A solar toy car needs 100,000 of these a year to drive its rear axle at 6.25 to 1. The gear sits on a plain 2 mm steel axle, 15 mm above the floor, and meshes with an 8-tooth pinion of module 0.5, 20°, profile shift +0.25, 5.2 mm over the tips, on centres of 14.54 to 14.74 mm. From the outer face of the axle's bracket, the pinion spans 2.1 to 7.1 mm and the wheel's hub starts at 11.1 mm. The gear also stops the axle against that bracket, with 0.5 mm free, while the axle floats 0.5 mm either way. It carries 0.14 mN m and a 15 N push along the axle, and is fitted by hand.

The ratio gives 50 teeth, 26 mm over the tips, which leaves 2 mm above the floor. Acetal runs dry with little friction.

Standard centres would be 14.5 mm, so the lowest setting has almost no room, and the pinion's shift makes its teeth 0.09 mm thicker. I thin the teeth with a profile shift of -0.45 for backlash, and keep their tips at full diameter so that contact lasts at the wide end.

The toothed web is 1.5 mm wide. A 5 mm hub, 2.6 mm long, faces the bracket and acts as the axle's stop. It puts the teeth 3.1 to 4.6 mm from the bracket, inside the pinion's width through the whole float.

Only 1.2 mm of the bore, in the web, is tight at 1.94 mm, so a hand can press it on. The 2.05 mm bore in the hub guides the axle square. Four 2 mm holes pierce the web. The mould feeds the web round the bore, which keeps the gear round.

CAD program (CadQuery, mm):

```python
"""Gear. The outer face on z = 0, the hub toward +z."""

from math import acos, atan2, cos, hypot, pi, radians, sin, sqrt, tan
import cadquery as cq

DRAFT = 1  # degrees, on moulded walls
ROOT_R = 0.4  # where a moulded wall meets its web
LEAD_IN = 0.3  # chamfer of bores and axle ends
PRESS_BORE = 1.94  # the seats of wheels and gear are 0.06 tight on the axle
HUB_MOUTH_D = 2.05  # guides the axle square into those seats
HUB_D = 5
MODULE = 0.5
PRESSURE_ANGLE = 20
TIP_CLEARANCE = 0.15  # from tip to root, with the pitch circles touching
TOOTH_ROOT_R = 0.15
GEAR_TEETH = 50
GEAR_SHIFT = -0.45  # thins the teeth, for backlash; their tips keep the full diameter
GEAR_W = 1.5
GEAR_HUB_L = 2.6
GEAR_SEAT_L = 1.2  # only this much of the bore grips, so that a hand can press it on
GEAR_HOLES = 4
GEAR_HOLE_D = 2
GEAR_HOLE_CIRCLE = 10.5
PINION_TEETH = 8
PINION_D = 5.2
GEAR_D = MODULE * (GEAR_TEETH + 2)
PITCH_CENTRES = MODULE * (GEAR_TEETH + PINION_TEETH) / 2


def polar(radius, angle):
    return radius * cos(angle), radius * sin(angle)


def involute_gap(teeth, shift, tip_d, mate_d):
    """The gap between two teeth of a spur gear, on +x; its root clears the tips of its mate."""
    pressure = radians(PRESSURE_ANGLE)
    base_r = MODULE * teeth / 2 * cos(pressure)
    root_r = PITCH_CENTRES - mate_d / 2 - TIP_CLEARANCE
    end_r = tip_d / 2 + MODULE / 10

    def half_gap(radius):
        roll = acos(base_r / radius)
        return (pi / 2 - 2 * shift * tan(pressure)) / teeth - (tan(pressure) - pressure) + (tan(roll) - roll)

    # The root fillet touches the flank on a normal, which is tangent to the base circle
    fillet_r = root_r + TOOTH_ROOT_R
    normal_l = sqrt(fillet_r**2 - base_r**2) - TOOTH_ROOT_R
    normal_angle = half_gap(base_r) + normal_l / base_r
    fillet_angle = normal_angle - atan2(normal_l + TOOTH_ROOT_R, base_r)
    x, y = polar(fillet_r, fillet_angle)
    dx, dy = polar(TOOTH_ROOT_R, (fillet_angle + normal_angle + 3 * pi / 2) / 2)

    start_r = hypot(base_r, normal_l)
    radii = [start_r + (end_r - start_r) * (k / 6) ** 2 for k in range(7)]
    upper = [polar(r, half_gap(r)) for r in radii]
    lower = [polar(r, -half_gap(r)) for r in reversed(radii)]

    return (
        cq.Workplane("XY")
        .moveTo(*polar(root_r, -fillet_angle))
        .threePointArc((root_r, 0), polar(root_r, fillet_angle))
        .threePointArc((x + dx, y + dy), upper[0])
        .spline(upper[1:], includeCurrent=True)
        .threePointArc((end_r, 0), lower[0])
        .spline(lower[1:], includeCurrent=True)
        .threePointArc((x + dx, -y - dy), polar(root_r, -fillet_angle))
        .close()
    )


gap = involute_gap(GEAR_TEETH, GEAR_SHIFT, GEAR_D, PINION_D).extrude(GEAR_W).val()
gaps = (
    cq.Workplane("XY")
    .polarArray(0, 180 / GEAR_TEETH, 360, GEAR_TEETH)
    .eachpoint(lambda loc: gap.moved(loc), True)
)
gear = cq.Workplane("XY").circle(GEAR_D / 2).extrude(GEAR_W).cut(gaps)

hub = cq.Workplane("XY", origin=(0, 0, GEAR_W)).circle(HUB_D / 2).extrude(GEAR_HUB_L, taper=DRAFT)
gear = gear.union(hub)
gear = gear.edges(
    cq.selectors.BoxSelector(
        (-HUB_D, -HUB_D, GEAR_W - 0.1), (HUB_D, HUB_D, GEAR_W + 0.1), boundingbox=True
    )
).fillet(ROOT_R)

holes = (
    cq.Workplane("XY")
    .polarArray(GEAR_HOLE_CIRCLE / 2, 0, 360, GEAR_HOLES)
    .circle(GEAR_HOLE_D / 2)
    .extrude(GEAR_W)
)
gear = gear.cut(holes)

# The axle enters through the hub, which guides it into the seat in the web
top = GEAR_W + GEAR_HUB_L
bore = (
    cq.Workplane("XZ")
    .polyline(
        [
            (0, 0),
            (PRESS_BORE / 2, 0),
            (PRESS_BORE / 2, GEAR_SEAT_L),
            (HUB_MOUTH_D / 2, GEAR_SEAT_L + LEAD_IN),
            (HUB_MOUTH_D / 2, top - LEAD_IN),
            (HUB_MOUTH_D / 2 + LEAD_IN, top),
            (0, top),
        ]
    )
    .close()
    .revolve(360, (0, 0, 0), (0, 1, 0))
)

result = gear.cut(bore)
```
